Technicians tighten RF cables onto HN jacks with a spanner, and a slip onto the jack's own flats would unscrew it from the panel. Design a guard that keeps tools off those flats and takes knocks.

Datum: the jack's axis and the panel's outer face. The jack's body is 24 mm in diameter and stands out 17 mm; its 22 mm flats lie between 2 and 9 mm out. The cable's nut runs on a thread from 23 to 36 mm out and must go fully home. A 24 mm washer lies under the body.

A seam between two panels crosses 13 mm above the axis. Only the upper panel has fixings: two M4 nuts, 27 mm above the axis and 11.5 mm either side. The guard must come off without disturbing the jack. Indoor use. Each unit has two jacks, so 800 a year.

The guard is a block milled from 6061, 38 mm wide, 61 mm high and 16 mm thick. A 26 mm bore clears the jack's body and washer by 1 mm all round. Up to 9 mm out the metal round it is solid, so no spanner reaches the flats. At 16 mm the guard stays 1 mm below the jack's shoulder, and the cable's nut goes home.

The block reaches from 22 mm below the axis to 39 mm above it, across the seam to the two fixings. Two M4 screws go through its full thickness there, and it lifts off over the jack.

The outer 7 mm are pocketed round the jack, leaving 2 mm walls, open at the bottom through a 20 mm mouth. The pocket's 7.5 mm corner radii suit a stout cutter. Each side wall has a 24 x 3 mm slot at the pocket's floor. The lower outer corners are chamfered by 7 mm, and tumbling takes off the burrs.

The part in FreeCAD (millimetres):

```python
"""Input guard."""

import FreeCAD as App
import Part
from FreeCAD import Vector

Z = Vector(0, 0, 1)
SIDES = -1, 1  # left and right of the jack's axis
CLEAR = {3: 3.4, 4: 4.5, 5: 5.5, 6: 6.6}
GUARD_W, GUARD_T, GUARD_ABOVE, GUARD_BELOW = 38, 16, 39, 22
GUARD_WALL, GUARD_POCKET, GUARD_BORE, GUARD_MOUTH, GUARD_CORNER = 2, 7, 26, 20, 7
GUARD_HOLES, GUARD_SLOT = [(s * 11.5, 27) for s in SIDES], (24, 3)
GUARD_FLOOR = GUARD_T - GUARD_POCKET


def round_uprights(solid, radius):
    """Fillet all the upright edges of a prism."""
    return solid.makeFillet(radius, [e for e in solid.Edges if e.BoundBox.ZLength > 1])


def guard_pocket():
    """The recess round the jack."""
    x, foot = GUARD_W / 2 - GUARD_WALL, GUARD_WALL - GUARD_BELOW
    c = GUARD_CORNER - 1
    points = [
        Vector(px, py, GUARD_FLOOR)
        for px, py in [(-x, 14), (-x, foot + c), (c - x, foot), (x - c, foot), (x, foot + c), (x, 14)]
    ]
    edges = [Part.LineSegment(a, b).toShape() for a, b in zip(points, points[1:])]
    edges.append(Part.Arc(points[-1], Vector(0, 21, GUARD_FLOOR), points[0]).toShape())
    pocket = Part.Face(Part.Wire(edges)).extrude(Z * GUARD_POCKET)
    return round_uprights(pocket, 7.5)


def guard_slot():
    """The slot across both side walls, level with the pocket's floor."""
    length, height = GUARD_SLOT
    r = height / 2
    y, x = length / 2 - r, -GUARD_W
    low, mid, high = GUARD_FLOOR, GUARD_FLOOR + r, GUARD_FLOOR + height
    edges = [
        Part.LineSegment(Vector(x, -y, low), Vector(x, y, low)).toShape(),
        Part.Arc(Vector(x, y, low), Vector(x, y + r, mid), Vector(x, y, high)).toShape(),
        Part.LineSegment(Vector(x, y, high), Vector(x, -y, high)).toShape(),
        Part.Arc(Vector(x, -y, high), Vector(x, -y - r, mid), Vector(x, -y, low)).toShape(),
    ]
    return Part.Face(Part.Wire(edges)).extrude(Vector(2 * GUARD_W, 0, 0))


w, c = GUARD_W / 2, GUARD_CORNER
outline = [
    (-w, GUARD_ABOVE),
    (-w, c - GUARD_BELOW),
    (c - w, -GUARD_BELOW),
    (w - c, -GUARD_BELOW),
    (w, c - GUARD_BELOW),
    (w, GUARD_ABOVE),
]
outline = Part.makePolygon([Vector(x, y, 0) for x, y in outline + outline[:1]])
guard = round_uprights(Part.Face(outline).extrude(Z * GUARD_T), 2)
guard = guard.cut(guard_pocket())
guard = guard.cut(
    Part.makeBox(
        GUARD_MOUTH,
        4 * GUARD_WALL,
        GUARD_POCKET,
        Vector(-GUARD_MOUTH / 2, -GUARD_BELOW - 2 * GUARD_WALL, GUARD_FLOOR),
    )
).removeSplitter()
guard = guard.cut(guard_slot()).removeSplitter()
guard = guard.cut(Part.makeCylinder(GUARD_BORE / 2, GUARD_T))
for x, y in GUARD_HOLES:
    guard = guard.cut(Part.makeCylinder(CLEAR[4] / 2, GUARD_T, Vector(x, y, 0)))

result = guard.removeSplitter()
Part.show(result)
```
